- Base and rear wall of a benchtop microplate washer; carries all units, about 6 kg, and is earthed.
- Datum: x from the middle, y rearward, z from the bench. Rear face y 199; feet 8 mm high.
- Housing, slid on from the front: outside half width 160 at y 0, widening 4° a side; wall 3, draft 1.5°; front y -136, corners R56. M4 side screws at z 22, y 45 and 165; M4 from below at (±118, -98).
- Floor M4: rod supports (-96.5 and 101.5; 24 and 58), motor (-141.5 and -115.5; 97).
- Floor M3: vacuum pump (-135 ±19, 140 ±30), valves (-68 ±37, 146), electrics box (30 and 135, 97), hose shelf (-98 and -42, 117), home sensor (-84.5, 68 ±9.5), spill sensor (84.7, -22 ±14), cover switch (-96 ±7.5, -119). Power supply, M3 from below: (65.5 ±27.5, 151). The drip pan's 4 mm pips drop in at (±50, -120).
- Rear wall (x, z): circuit board (68 ±47.5, 85 ±34.5); mains inlet 28 x 48 at (136, 50); pump motor 42.3 square at (-14, 46). Box lid rests at z 128, x 8 to 155.
- Rear wall, fittings: M6 for hoses (-68 ±8.5 and ±25.5, 21), (-93, 86), (-75 and -57, 80); M8 for the vacuum pump (-144 and -110, 72) and the float switch's socket (-110, 90). M3 screws: rear cover (±158, 24 and 90), mains inlet (136, 50 ±29), pump (-14, 46 ±26.5).
- Hoses may leak onto the floor.
- 1,500 a year.

Floor and rear wall have to hold many units in fixed places, so one sheet makes both. It is 1.5 mm galvanised steel, laser cut with all its holes and bent three times: the rear wall and a flange at each side. No weld has to be made or sealed.

The side flanges are 150 mm long and lean inward by 1.5°, so they lie flat on the housing's drafted walls where the M4 screws pull. The rear wall is 326 mm wide and ends 100 mm above the bench. Only behind the electrics does it rise to 128 mm, where the lid rests.

Holes of 4.2 and 5.4 mm take clinch nuts, because the units are screwed down from above with nothing to hold a loose nut. Seven 10 mm holes drain leaks. Slots under the electrics box and beside the right rod support let air in.

Powder coat covers the sheet, but earth points and clinch holes are masked and keep their bare zinc.

The model, in CadQuery:

```python
"""Chassis."""

from math import cos, radians, sin, tan
import cadquery as cq

UP = (0, 0, 1)
AFT = (0, 1, 0)
SIDES = (-1, 1)
SHEET, SHEET_R = 1.52, 1.6
M3_CLEAR, M4_CLEAR, M6_CLEAR, M8_CLEAR = 3.4, 4.5, 6.4, 8.2
M3_CLINCH = 4.2
M4_CLINCH = 5.4
FOOT_H = 8
FLOOR = FOOT_H + SHEET
WALL = 3
HALF_WIDTH, TAPER, DRAFT = 160, 4, 1.5
FRONT = -136
REAR = 199
CORNER_R = 56
BOSSES = [(side * 118, -98) for side in SIDES]
SIDE_SCREW_Y, SIDE_SCREW_Z = (45, 165), 22
PAN_W = 158
PAN_PLAY = 0.7
PAN_PIPS = [(side * 50, -120) for side in SIDES]
PIP_D = 4
SPILL_Y, SPILL_BODY, SPILL_SCREWS = -22, (20, 10, 9), 28
REED_X = -96
REED_Y = -119
REED_SCREWS = 15
HEAD_X = -61
RAIL_STACK = 13
ARM_T = 3.04
ARM_X = HEAD_X - ARM_T
FRAME_X = ARM_X - RAIL_STACK
SHELF_SCREWS = [(-98, 117), (-42, 117)]
TRAVERSE, OVERRUN = (-9, 118), 0.5
REAR_ROD_Y = 68
BUSH_FLANGE = 1
BUFFER_L = 4
GUIDE_L = 50
SUPPORT_T = 10
SUPPORT_BOLT_Y = (24, 58)
SUPPORT_X = (FRAME_X + TRAVERSE[0] - OVERRUN - BUSH_FLANGE - BUFFER_L - SUPPORT_T / 2,
             FRAME_X + GUIDE_L + TRAVERSE[1] + OVERRUN + BUSH_FLANGE + BUFFER_L + SUPPORT_T / 2)
BELT_L = 500
BELT_PITCH = 2
PULLEY_TEETH = 20
IDLER_X = SUPPORT_X[1]
MOTOR_X = IDLER_X - (BELT_L - PULLEY_TEETH * BELT_PITCH) / 2
BRACKET_SCREWS = [(side * 13, 97) for side in SIDES]
X_HOME = FRAME_X + TRAVERSE[0] + 1.5
SENSOR_HOLES = 19
PANEL_W, PANEL_H, PANEL_CREST = 326, 100, (8, 155)
PANEL_SCREWS = [(side * 158, z) for side in SIDES for z in (24, 90)]
VENT_PITCH = 8
VENT_X = 138
VENT_Z = 116
FEET = [(side * x, y) for side in SIDES for x, y in ((132, -72), (140, 184))]
FLOOR_DRAINS, FLOOR_DRAIN_D = [(-68, 172), (-14, 178), (-2, 146), (-2, 86), (-120, 186), (-52, 41), (48, 41)], 10
LID_Z = 128
BULKHEAD_SCREWS = [(x, 97) for x in (30, 135)]
PUMP_X = -14
PUMP_Z = 46
PUMP_SCREWS = 53
VALVE_X = -68
VALVE_Y = 138
VALVE_PITCH = 17
VALVES = [VALVE_X + (k - 1.5) * VALVE_PITCH for k in range(4)]
VALVE_BLOCK_SCREWS = [(side * 37, 8) for side in SIDES]
PORT_Z = 21  # four hose fittings, level with the valves' inlets
VACUUM_X = -135
VACUUM_Y = 140
VACUUM_PORT_Z = 72
VACUUM_MOUNTS = [(x * 19, y * 30) for x in SIDES for y in SIDES]
FITTINGS = [*[(x, PORT_Z) for x in VALVES], (-93, 86)]
PUMP_FITTINGS = [(-75, 80), (-57, 80)]
COUPLERS = [(VACUUM_X - 9, VACUUM_PORT_Z), (-110, VACUUM_PORT_Z)]  # suction, exhaust
JACK = (-110, 90)
SUPPLY_X = 65.5
SUPPLY_Y = 151
SUPPLY_SCREWS = 55
INLET_X, INLET_Z, INLET_CUT, INLET_SCREWS = 136, 50, (28, 48), 58  # IEC 60320 C14
EARTH_STUDS = [(146, 99), (128, 99)]  # high on the rear panel: one for the cord's earth alone, one for the power supply's
BOARD_X = 68
BOARD_Z = 85
BOARD_HOLES = [(x * 47.5, y * 34.5) for x in SIDES for y in SIDES]


def slope(angle):
    return tan(radians(angle))


def flange(start, out, up, width, leg, t=SHEET, r=SHEET_R, angle=90):
    """A bend and its leg. start: the middle of the sheet's edge, on the face that becomes the outside."""
    plane = cq.Plane(origin=start, xDir=out, normal=cq.Vector(*out).cross(cq.Vector(*up)))

    def arc(radius, turn, run=0):
        a, b = radians(turn), radians(angle)
        return (radius * sin(a) + run * cos(b), r + t - radius * cos(a) + run * sin(b))

    return (
        cq.Workplane(plane)
        .moveTo(*arc(r, 0))
        .threePointArc(arc(r, angle / 2), arc(r, angle))
        .lineTo(*arc(r, angle, leg))
        .lineTo(*arc(r + t, angle, leg))
        .lineTo(*arc(r + t, angle))
        .threePointArc(arc(r + t, angle / 2), arc(r + t, 0))
        .close()
        .extrude(width / 2, both=True)
    )


def plan(inset, rear):
    """The body's outline at the bench, set in by inset."""
    half = HALF_WIDTH - inset / cos(radians(TAPER))
    corners = ((-1, FRONT + inset), (1, FRONT + inset), (1, rear), (-1, rear), (-1, FRONT + inset))
    return (
        cq.Sketch()
        .polygon([(side * (half + y * slope(TAPER)), y) for side, y in corners])
        .vertices("<Y")
        .fillet(CORNER_R - inset)
    )


def side_places():
    """The four side screws: on the skin, z pointing out of it."""
    places = []
    for side in SIDES:
        out = cq.Vector(side * cos(radians(TAPER)), -sin(radians(TAPER)), 0)
        for y in SIDE_SCREW_Y:
            skin = cq.Vector(side * (HALF_WIDTH + y * slope(TAPER)), y, SIDE_SCREW_Z)
            point = skin - out * (SIDE_SCREW_Z * slope(DRAFT))
            places.append(cq.Plane(origin=point, normal=out + cq.Vector(0, 0, slope(DRAFT))))
    return places


FLOOR_INSET = WALL + (FLOOR + SHEET_R) * slope(DRAFT) + (SHEET + SHEET_R) / cos(radians(DRAFT))
PANEL_Y = REAR - SHEET
M4_FLOOR_NUTS = [(x, y) for x in SUPPORT_X for y in SUPPORT_BOLT_Y] + [(MOTOR_X + x, y) for x, y in BRACKET_SCREWS]
SUPPLY_HOLES = [(SUPPLY_X + side * SUPPLY_SCREWS / 2, SUPPLY_Y) for side in SIDES]
INLET_HOLES = [(INLET_X, INLET_Z + side * INLET_SCREWS / 2) for side in SIDES]
PUMP_HOLES = [(PUMP_X, PUMP_Z + side * PUMP_SCREWS / 2) for side in SIDES]
SPILL_HOLES = [(PAN_W / 2 + PAN_PLAY + SPILL_BODY[1] / 2, SPILL_Y + side * SPILL_SCREWS / 2) for side in SIDES]
REED_HOLES = [(REED_X + side * REED_SCREWS / 2, REED_Y) for side in SIDES]
X_SENSOR_HOLES = [(X_HOME, REAR_ROD_Y + side * SENSOR_HOLES / 2) for side in SIDES]
M3_FLOOR_NUTS = [*BULKHEAD_SCREWS, *SHELF_SCREWS, *[(VALVE_X + x, VALVE_Y + y) for x, y in VALVE_BLOCK_SCREWS],
                 *[(VACUUM_X + x, VACUUM_Y + y) for x, y in VACUUM_MOUNTS], *X_SENSOR_HOLES, *SPILL_HOLES]

root = PANEL_Y - SHEET_R
floor = cq.Workplane("XY", origin=(0, 0, FOOT_H))
panel = cq.Workplane("XZ", origin=(0, REAR, 0))

chassis = cq.Workplane("XY", origin=(0, 0, FOOT_H)).placeSketch(plan(FLOOR_INSET, root)).extrude(SHEET)
for side in SIDES:
    middle = sum(SIDE_SCREW_Y) / 2
    x = side * (HALF_WIDTH - FLOOR_INSET / cos(radians(TAPER)) + middle * slope(TAPER))
    out = (side * cos(radians(TAPER)), -sin(radians(TAPER)), 0)
    chassis = chassis.union(flange((x, middle, FOOT_H), out, UP, 150, 20, angle=90 + DRAFT))
chassis = chassis.union(flange((0, root, FOOT_H), AFT, UP, PANEL_W, PANEL_H - FLOOR - SHEET_R))
crest = cq.Workplane("XY").box(PANEL_CREST[1] - PANEL_CREST[0], SHEET, LID_Z - PANEL_H, centered=False)
chassis = chassis.union(crest.translate((PANEL_CREST[0], PANEL_Y, PANEL_H)))

for place in side_places():
    chassis = chassis.cut(cq.Workplane(place).circle(M4_CLINCH / 2).extrude(6, both=True))

for d, places in ((M3_CLINCH, M3_FLOOR_NUTS + FEET + REED_HOLES), (M4_CLINCH, M4_FLOOR_NUTS), (M3_CLEAR + 0.4, SUPPLY_HOLES), (M4_CLEAR + 1, BOSSES),
                  (FLOOR_DRAIN_D, FLOOR_DRAINS), (PIP_D + 1, PAN_PIPS)):
    chassis = chassis.cut(floor.pushPoints(places).circle(d / 2).extrude(SHEET))
for place, rows in (((132, 50), 9), ((SUPPLY_X, SUPPLY_Y), 9)):  # air inlets: one for the motors, one under the power supply
    chassis = chassis.cut(floor.center(*place).rarray(VENT_PITCH, VENT_PITCH, 1, rows).slot2D(30, 3).extrude(SHEET))

standoffs = [(BOARD_X + x, BOARD_Z + z) for x, z in BOARD_HOLES]
for d, places in ((M3_CLINCH, PANEL_SCREWS + INLET_HOLES + PUMP_HOLES + standoffs), (4, EARTH_STUDS), (M6_CLEAR, FITTINGS + PUMP_FITTINGS),
                  (M8_CLEAR, [JACK, *COUPLERS])):
    chassis = chassis.cut(panel.pushPoints(places).circle(d / 2).extrude(SHEET))
chassis = chassis.cut(panel.center(INLET_X, INLET_Z).rect(*INLET_CUT).extrude(SHEET).edges("|Y").fillet(1))
chassis = chassis.cut(panel.center(PUMP_X, PUMP_Z).rect(43.5, 43.5).extrude(SHEET).edges("|Y").fillet(3))
chassis = chassis.cut(panel.center(VENT_X, VENT_Z).rarray(VENT_PITCH, VENT_PITCH, 4, 1).slot2D(16, 3, 90).extrude(SHEET))

result = chassis
```
